Two of these upright plates, 22 mm apart, carry the cameras ahead of a drone's body, and share 19 N from the upper camera. From a datum where the M3 root screw's axis meets the top of the lower body plate, with x ahead and z up, the upper body plate, 3 mm thick where the lower is 4, lies at z = 25 mm on spacers that may be 0.05 short, both plates end at x = 19, and each has a 6.1 x 5.3 mm slot at x = 0; the screw comes from below and must hold the nose with the upper plate off. A camera cup 24.6 mm across sits at (74, 15), with a 3.6 mm key reaching 13.7 mm from its centre, 22.5° below the rearward direction, and M3 screws hold the upper camera's mount at (34, 23.7) and (52, 23.7). It meets knocks and damp; 400 are needed a year from a shop that cannot cut carbon fibre, with a 1.5 mm cutter.

All the interfaces lie in one plane, so this is a flat plate, routed from 5 mm phenolic laminate. It is the same on both faces, so one piece serves left and right.

The rear end is 25.08 mm deep, 0.04 proud on each edge, so the body plates clamp it before they meet their spacers. Routing alone can miss by more than that, so these two edges are then finished to hold the depth within 0.025 mm, which leaves at least 0.055 over the longest spacer. A tab on each edge enters a slot and takes the fore-and-aft pull, and 0.8 mm reliefs clear the cutter at the shoulders.

The lower tab is drilled 3.2 mm from its end, in a jig, up to a window that holds a lock nut. That leaves 0.9 mm of laminate each side of the screw. Flight loads give only a few MPa elsewhere, so this is the place to watch.

Ahead, a ring of 17 mm radius surrounds the 25 mm cup hole and leaves 4.5 mm of material. A 30 x 12.5 mm window lightens the middle, and narrows this to 3.5 mm behind the hole and 2.7 at the keyway.

The model, in CadQuery:

```python
"""Nose plate. Its x points ahead and its y up; the brief's datum lies at x = 131, y = 87, midway through the thickness."""

import cadquery as cq

LEG_H = 83
BOTTOM_T = 4
BODY_GAP = 25
FLOOR_Z = LEG_H + BOTTOM_T
DECK_Z = FLOOR_Z + BODY_GAP
MID_Z = FLOOR_Z + BODY_GAP / 2
M3_CLEAR = 3.4
PINCH = 0.04
RELIEF_R = 0.8  # corner relief for a 1.5 mm cutter; it lies beside the faces by which a tab bears, and leaves them whole
TAB_LEAD = 0.5
ROOT_HOLE, ROOT_SEAT, ROOT_WINDOW = 3.2, 5, (5.7, 6.5)  # a screw up through the lower tab, and the window for its nut
NOSE_T = 5
RING_AT, RING_R, CUP_D = (205, 102), 17, 25
NOSE_OUTLINE = [(124, FLOOR_Z - PINCH, 0), (153, FLOOR_Z - PINCH, 1.2), (153, 81.5, 3), (186, 83, 30), (207, 85.2, 0), (205, 118.9, 0), (199, 119, 8),
                (186, 116, 15), (158, 115.5, 2), (155, DECK_Z + PINCH, 1.2), (124, DECK_Z + PINCH, 0)]
NOSE_TAB = (128, 134, 2.8)
NOSE_OPENING_AT, NOSE_OPENING = (174, 100), (30, 12.5)
NOSE_SCREWS = [(165, 110.7), (183, 110.7)]
KEY_W = 4
KEY_H = 1.4
PILOT_RANGE = 45


def rounded(corners):
    """A polygon of (x, y, radius) corners."""
    shape = cq.Sketch().polygon([corner[:2] for corner in corners + corners[:1]])
    for x, y, radius in corners:
        if radius:
            shape = shape.vertices(cq.selectors.NearestToPointSelector((x, y, 0))).fillet(radius).reset()
    return shape


def tab_pair(tab, middle, half, thickness):
    """A tab on each edge of a plate, and the reliefs that undercut its shoulders."""
    start, end, height = tab
    centre = ((start + end) / 2, middle, 0)
    tabs = (
        cq.Workplane("XY")
        .box(end - start, 2 * (half + height), thickness, centered=(True, True, False))
        .edges("|Z").fillet(TAB_LEAD)
        .translate(centre)
    )
    reliefs = (
        cq.Workplane("XY", origin=centre)
        .rarray(end - start + 2 * RELIEF_R, 2 * (half + PINCH), 2, 2)
        .circle(RELIEF_R)
        .extrude(thickness)
    )
    return tabs, reliefs


def nut_window(thickness):
    """Holds an ISO 10511 M3 nut by its flats; the nut bears on y = 0."""
    width, height = ROOT_WINDOW
    slot = cq.Workplane("XY", origin=(0, RELIEF_R, 0)).slot2D(width + 2 * RELIEF_R, 2 * RELIEF_R).extrude(thickness)
    return (
        cq.Workplane("XY")
        .box(width, height, thickness, centered=(True, False, False))
        .edges("|Z and >Y").fillet(RELIEF_R)
        .union(slot)
    )


def root_hole(tab, edge, thickness):
    """The plane on the end of the tab below an edge, looking up into it, and the depth from there to the nut."""
    origin = ((tab[0] + tab[1]) / 2, edge - tab[2], thickness / 2)
    return cq.Plane(origin=origin, xDir=(1, 0, 0), normal=(0, 1, 0)), tab[2] + ROOT_SEAT


outline, (tabs, reliefs) = rounded(NOSE_OUTLINE), tab_pair(NOSE_TAB, MID_Z, BODY_GAP / 2, NOSE_T)
seat, (tab_end, depth) = nut_window(NOSE_T), root_hole(NOSE_TAB, FLOOR_Z, NOSE_T)

ring = cq.Workplane("XY").moveTo(*RING_AT).circle(RING_R).extrude(NOSE_T)
cup = cq.Workplane("XY").moveTo(*RING_AT).circle(CUP_D / 2).extrude(NOSE_T)
key = (
    cq.Workplane("XY")
    .box(CUP_D / 2 + KEY_H, KEY_W, NOSE_T, centered=(False, True, False))
    .edges("|Z").fillet(1.1)
    .rotate((0, 0, 0), (0, 0, 1), 180 + PILOT_RANGE / 2)
    .translate((*RING_AT, 0))
)
opening = (
    cq.Workplane("XY")
    .box(*NOSE_OPENING, NOSE_T, centered=(True, True, False))
    .edges("|Z").fillet(3)
    .translate((*NOSE_OPENING_AT, 0))
)
screws = cq.Workplane("XY").pushPoints(NOSE_SCREWS).circle(M3_CLEAR / 2).extrude(NOSE_T)

plate = (
    cq.Workplane("XY")
    .placeSketch(outline)
    .extrude(NOSE_T)
    .union(tabs)
    .cut(reliefs)
    .union(ring)
    .cut(cup)
    .cut(key)
    .cut(opening)
    .cut(screws)
    .cut(seat.translate((tab_end.origin.x, FLOOR_Z + ROOT_SEAT, 0)))
    .cut(cq.Workplane(tab_end).circle(ROOT_HOLE / 2).extrude(depth))
)

result = plate
```
